A toothed belt drives the hollow input shaft of a robot's first gear unit. We need the pulley for that shaft, 200 a year.

- Shaft: 30 mm, with a key 4 mm wide, 10 mm long and 1.5 mm proud, close to its free end. From that end, 16 mm of length are free before the gear's housing.
- Belt: HTD, 3 mm pitch, 9 mm wide, its middle 6.5 mm from the shaft's end.
- The motor's pulley has 40 teeth and flanges on both sides. The motor turns 4320 rpm when the gear's input turns 3600.
- The gear needs about 0.8 N m at its input at peak, losses included.
- The belt is fitted last, inside a narrow housing: it is hung on the motor's pulley and slid sideways onto this one.

The speeds ask for 4320 / 3600 = 1.2, so this pulley has 48 teeth and is 45.1 mm over its tips. Toothed pulley bar in 6061-T6 already has the grooves. I saw it to length, bore it and broach the keyway, so no teeth have to be cut for 200 pieces.

It has no flanges. The belt must slide on from the side, and the motor's flanges already keep it in line. The length is 11 mm, 1 mm more than the belt at each edge, and fits the free shaft with room to the housing.

The bore leaves 6.3 mm under the grooves and about 4.5 mm over the keyway. The pull is only 0.8 N m / 0.023 m = 35 N, so that is ample. The key carries the torque. An M3 set screw, a quarter turn from it and sunk below the groove's floor, keeps the pulley from creeping along the shaft.

The part in CadQuery (millimetres):

```python
"""J1 pulley."""

from math import cos, hypot, pi, radians, sin, tan
import cadquery as cq

LEAD_IN = 0.5
BELT_PITCH = 3
CORD = 0.38
GROOVE_R, GROOVE_DEPTH, GROOVE_FLANK, TOOTH_TIP = 0.91, 1.28, 8, 0.3  # the round groove of HTD 3M (ISO 13050, H3M); flank in degrees

teeth = 48
bore = 30
belt_width = 9
key_width, key_way = 4, 1.8  # a parallel key as in DIN 6885: its width, and the depth of the hub's keyway
set_screw = 3

half = belt_width / 2 + 1
r = (teeth * BELT_PITCH / pi - 2 * CORD) / 2

# Origin in its middle.
blank = (
    cq.Workplane("XY", origin=(0, 0, -half))
    .circle(r)
    .circle(bore / 2)
    .extrude(2 * half)
    .edges("%CIRCLE")
    .edges(cq.selectors.RadiusNthSelector(0))
    .chamfer(LEAD_IN)
)

# The groove, with x outward from the tip circle
flank = radians(GROOVE_FLANK)
floor_x = GROOVE_R - GROOVE_DEPTH - GROOVE_R * sin(flank)
floor_y = GROOVE_R * cos(flank)
mouth_x = 0.5
mouth_y = floor_y + (mouth_x - floor_x) * tan(flank)
groove = (
    cq.Workplane("XY")
    .moveTo(mouth_x, -mouth_y)
    .lineTo(floor_x, -floor_y)
    .threePointArc((-GROOVE_DEPTH, 0), (floor_x, floor_y))
    .lineTo(mouth_x, mouth_y)
    .close()
    .extrude(2 * half)
    .val()
)
grooves = (
    cq.Workplane("XY", origin=(0, 0, -half))
    .polarArray(r, 0, 360, teeth)
    .eachpoint(lambda loc: groove.moved(loc))
)
pulley = (
    blank.cut(grooves)
    .edges("|Z")
    .filter(lambda e: hypot(e.Center().x, e.Center().y) > r - 0.01)
    .fillet(TOOTH_TIP)
)

# A key on +x carries the torque; a set screw, sunk below a groove's floor on +y, keeps the pulley from sliding.
keyway = cq.Workplane("XY").box(bore / 2 + key_way, key_width, 3 * half, centered=(False, True, True))
screw_hole = cq.Workplane("XZ").circle(set_screw / 2).extrude(-(r + 0.6))

result = pulley.cut(keyway).cut(screw_hole)
```
